A 4.27 kg drone battery slides in beside this part, which steers it and houses the sprung pawl that locks it. One piece has to serve either side of the aircraft.

Datum: 0.5 mm outside the battery's guided side, level with the bay roof's top, at the part's middle; x away from the battery, in mm.
- Roof edge at x = −1.5, sheet 2 thick. M3 studs at x = −8, ±12 along, stand 10 above it; nuts take 4.
- Pawl: 10 high, centred 22.5 below. Its 4 mm pin is at x = 5, 14 toward the nose, with a 40 mm shoulder hanging from roof level and an M3 thread above, in an insert 4 across and 5 long.
- Pawl stops both ways at x = 9; its 5 mm spring ends at x = 10.5, mid-length.
- The pawl's thumb paddle begins 23.5 toward the nose.
- Lock load 70 N.

Wet, gritty use; 240 a year.

Turned end for end, the same piece must work on both sides, so everything is made alike about its middle: pin holes at both ends, and a pawl slot that runs right through. That saves a left and a right version.

The section is an upside-down L. A 5 mm flange lies on the roof over the studs, and a 12 mm thick face hangs 40 mm down beside the battery. The slot is 10.6 mm high for the 10 mm pawl. It leaves 17 mm of guide above and 12 mm below, so the pin is held on both sides of the 70 N. The slot's back wall stops the pawl; a boss outside thickens it behind the spring's pocket.

Bevelled upright edges at both ends lead the battery in. The block is 44 mm long and stops 1.5 mm short of the paddle.

Crossing slot, deep pin holes and spring pocket suit sintered PA12, which also slides well without grease.

CAD program (build123d, mm):

```python
"""Latch block. The front guide. It is alike at both ends, and so serves either side."""

import math
from build123d import *

UP = (Align.CENTER, Align.CENTER, Align.MIN)
DOWN = (Align.CENTER, Align.CENTER, Align.MAX)
CLEAR = {3: 3.4, 4: 4.5, 5: 5.3, 6: 6.4}  # clearance holes
SIDES = (1, -1)
DIHEDRAL = 5
ARM_Z = 602.5  # where the arms' axes meet
RISE = math.tan(math.radians(DIHEDRAL))
HUB_R = 80
BLOCK = 48
BLOCK_Z = ARM_Z + HUB_R * RISE
DECK_T = 2
LOWER_DECK_Z = BLOCK_Z - BLOCK / 2 - DECK_T
INSERT_D = 4
PACK = (140, 246, 86)
PACK_X = 76
PACK_PLAY = 0.5
SHEET_T = 2
BAY_POST_L = 14
ROOF_Z = LOWER_DECK_Z - BAY_POST_L
GUIDE_X = PACK_X + PACK[0] / 2 + PACK_PLAY
GUIDE_L = 44
GUIDE_DROP = 40
GUIDE_STUD = (138.5, 12)
GUIDE_T = 5
GUIDE_OUT = 12
LATCH_Z, LATCH_PIVOT, LATCH_H, LATCH_PLAY = 549, (5, -14), 10, 0.3  # the pivot from the guide's face and middle
LATCH_WALL = 4
PIVOT_D = 4
PIVOT_INSERT_L = GUIDE_T
SPRING_D = 5
SPRING_SEAT = 1.5


def guide_blank():
    """Hooks over the roof's edge and steers the pack; the origin is where its face meets the roof's top."""
    reach = GUIDE_X - GUIDE_STUD[0] + 5
    with BuildPart() as guide:
        with BuildSketch(Plane.XZ) as section:
            Polygon((-reach, 0), (0, 0), (0, -GUIDE_DROP), (GUIDE_OUT, -GUIDE_DROP), (GUIDE_OUT, GUIDE_T), (-reach, GUIDE_T), align=None)
            chamfer(section.vertices().group_by(Axis.X)[-1], 3)
        extrude(amount=GUIDE_L / 2, both=True)
        with BuildSketch(Plane.XY.offset(GUIDE_T)):
            with GridLocations(0, 6, 1, 3):
                Rectangle(4 * GUIDE_OUT, 2)
        extrude(amount=-1.2, mode=Mode.SUBTRACT)
        with BuildSketch():  # lead-in for the pack
            for side in SIDES:
                with Locations((0, side * GUIDE_L / 2)):
                    Rectangle(3.5, 3.5, rotation=45)
        extrude(amount=-GUIDE_DROP, mode=Mode.SUBTRACT)
        with Locations(*[(GUIDE_STUD[0] - GUIDE_X, side * GUIDE_STUD[1], GUIDE_T) for side in SIDES]):
            Hole(CLEAR[3] / 2)
    return guide.part


LATCH_DROP = LATCH_Z - ROOF_Z - SHEET_T

u, v = LATCH_PIVOT
with BuildPart() as block:
    add(guide_blank())
    with BuildSketch(Plane.YZ.offset(GUIDE_OUT)):  # the boss behind the spring, and pockets above it
        with Locations((0, LATCH_DROP - 2)):
            RectangleRounded(18, 22, 7)
    extrude(amount=2.5, taper=25)
    with BuildSketch(Plane.YZ.offset(GUIDE_OUT)):
        with Locations((0, -6)):
            with GridLocations(GUIDE_L / 4, 0, 2, 1):
                RectangleRounded(GUIDE_L / 4 - 2.5, 8, 3)
    extrude(amount=3.5 - GUIDE_OUT, mode=Mode.SUBTRACT)
    with Locations((u + LATCH_WALL, 0, LATCH_DROP)):  # the pawl's slot, whose back wall stops it both ways, and the spring's seat
        Box(GUIDE_OUT, GUIDE_L, LATCH_H + 2 * LATCH_PLAY, align=(Align.MAX, Align.CENTER, Align.CENTER), mode=Mode.SUBTRACT)
        Cylinder((SPRING_D + 0.6) / 2, 2 * SPRING_SEAT, rotation=(0, 90, 0), mode=Mode.SUBTRACT)
    with Locations(*[(u, side * v, 0) for side in SIDES]):  # for the pivot and its insert
        Cylinder((PIVOT_D + 0.2) / 2, GUIDE_DROP, align=DOWN, mode=Mode.SUBTRACT)
        Cylinder(INSERT_D / 2, PIVOT_INSERT_L, align=UP, mode=Mode.SUBTRACT)

result = block.part
```
